Racing quadcopter, two of its four rotors: this propeller turns anticlockwise seen from above.

- Three blades; class rules allow 127 mm across.
- Lift 9.5 N at 26,500 rpm, with at most 0.107 N m from the motor.
- Sits on a flat motor crown, 21.6 mm across. A 5 mm stud stands 14.6 mm above the crown, threaded over its upper 9.5 mm.
- A lock nut 7.6 mm high, with an 11.5 mm flange, clamps it; the stud must reach the nut's top.
- The aircraft's cage begins about 65 mm from the axis.
- It hits gates and grass daily and should bend before it shatters.
- Edges must be at least 0.9 mm thick, the least that the shop can form in quantity.
- 3,000 a year, replaced often, so it must be cheap.

Polycarbonate takes knocks without shattering, and moulding makes a twisted blade cheaply. The stud leaves 14.6 - 7.6 = 7 mm for the hub. The bore is 5.2 mm at the crown and narrows with its draft to 5.05 mm at the top, which still passes the 5 mm stud.

The blades reach 62 mm from the axis, which keeps about 3 mm from the cage. The chord is widest, about 17 mm, halfway out. The pitch angle falls from 18 degrees at 22 mm radius to 13 degrees at 52 mm, since the outer blade moves faster. Lift and torque are to be measured.

At full speed I estimate a pull of 300 N on each blade. The root is 3 mm thick and blends into the hub with a 1 mm radius; on 19 mm² that is 16 MPa. Thickness falls to 1.2 mm at the tip, with rounded edges of 0.9 mm, the least that the shop can form.

Three pockets from below, 5 mm deep, thin the hub's thick wall. They are centred between the blades, but their ends reach behind the roots, which are about 8 mm wide. Each blade pulls on a solid spoke about 3.5 mm wide and 7 mm high: 300 N on 24 mm² is about 12 MPa, less than in the root.

The model, in CadQuery:

```python
"""Propeller CCW."""

import math
from itertools import accumulate
import cadquery as cq

PROP_HUB_D, PROP_HUB_H, PROP_BORE, BLADES = 14, 7, 5.2, 3
BLADE = [(4, 3.1, 3.3, -3.4, 1.3, 3.1), (9, 4.4, 4, -5, 1.3, 2.8), (14, 5.9, 5, -6.7, 1.1, 2.3), (22, 7.1, 5.9, -8.5, 0.9, 1.8), (32, 7.3, 6.1, -9.3, 1.2, 1.5),
         (42, 6.6, 6.1, -9.1, 2, 1.3), (52, 5.3, 6, -7.8, 3, 1.2), (57.5, 4, 5.8, -6.6, 3.5, 1.2), (60.3, 2.7, 5.5, -5.7, 3.8, 1.2), (61.8, 0.5, 5, -4.8, 3.9, 1.2)]
AEROFOIL = [(0.025, 0.7, 0.2), (0.12, 1, 0.65), (0.35, 1, 1), (0.7, 1, 0.72), (0.88, 1, 0.32), (0.975, 0.7, 0.05)]
BLADE_EDGE = 0.9
ROOT_FILLET, ROOT_EDGE = 1, 0.4  # radius; share of the thickness that the edges have toward the hub; at full speed a blade pulls 300 N on a root of 19 mm2
HUB_POCKET_R, HUB_POCKET_W, HUB_POCKET_ARC, HUB_POCKET_H = 4.7, 1.6, 55, 5  # between the blades, which pull on solid spokes


def kidney(radius, width, arc):
    half, cap = math.radians(arc / 2), width / 2
    c, s = math.cos(half), math.sin(half)
    inner, outer = radius - cap, radius + cap
    return (
        cq.Workplane("XY")
        .moveTo(outer * c, -outer * s)
        .threePointArc((outer, 0), (outer * c, outer * s))
        .threePointArc((radius * c - cap * s, radius * s + cap * c), (inner * c, inner * s))
        .threePointArc((inner, 0), (inner * c, -inner * s))
        .threePointArc((radius * c - cap * s, -radius * s - cap * c), (outer * c, -outer * s))
        .close()
    )


def blade_edge(thick):
    return max(BLADE_EDGE, ROOT_EDGE * thick)


def blade_section(r, y_lead, z_lead, y_trail, z_trail, thick):
    """A flat-bottomed aerofoil, thickest at a third of its chord: one curve from the middle of its underside, round nose, back and tail."""
    lead, chord, edge = cq.Vector(r, y_lead, z_lead), cq.Vector(0, y_trail - y_lead, z_trail - z_lead), blade_edge(thick)
    under = [(along, edge * (1 - full) / 2) for along, full, _ in reversed(AEROFOIL)]
    back = [(along, edge * (1 + full) / 2 + (thick - edge) * rise) for along, full, rise in AEROFOIL]
    outline = [*under[2:], (0, edge / 2), *back, (1, edge / 2), *under[:2]]
    steps = [abs(a[0] - b[0]) ** 0.5 for a, b in zip(outline, outline[1:] + outline[:1])]
    points = [lead + chord * along + cq.Vector(0, 0, z) for along, z in outline]
    return cq.Wire.assembleEdges([cq.Edge.makeSpline(points, periodic=True, parameters=[0, *accumulate(steps)])])


def make_propeller_ccw():
    propeller = (
        cq.Workplane("XY")
        .circle(PROP_HUB_D / 2)
        .extrude(PROP_HUB_H, taper=1.5)
        .rotate((0, 0, 0), (0, 0, 1), 180 / BLADES)
    )
    blade = cq.Workplane(obj=cq.Solid.makeLoft([blade_section(*row) for row in BLADE]))
    for i in range(BLADES):
        propeller = propeller.union(blade.rotate((0, 0, 0), (0, 0, 1), i * 360 / BLADES))

    propeller = (
        propeller.edges("%BSPLINE")
        .filter(lambda edge: math.hypot(edge.Center().x, edge.Center().y) < PROP_HUB_D / 2)
        .fillet(ROOT_FILLET)
    )
    propeller = propeller.edges("%CIRCLE").edges(">Z").fillet(0.4)

    propeller = propeller.cut(cq.Workplane("XY").circle(PROP_BORE / 2).extrude(PROP_HUB_H, taper=0.6))

    pocket = (
        kidney(HUB_POCKET_R, HUB_POCKET_W, HUB_POCKET_ARC)
        .extrude(HUB_POCKET_H, taper=1)
        .faces(">Z")
        .edges()
        .fillet(0.5)
    )
    for i in range(BLADES):
        propeller = propeller.cut(pocket.rotate((0, 0, 0), (0, 0, 1), (i + 0.5) * 360 / BLADES))
    return propeller


result = make_propeller_ccw()
```
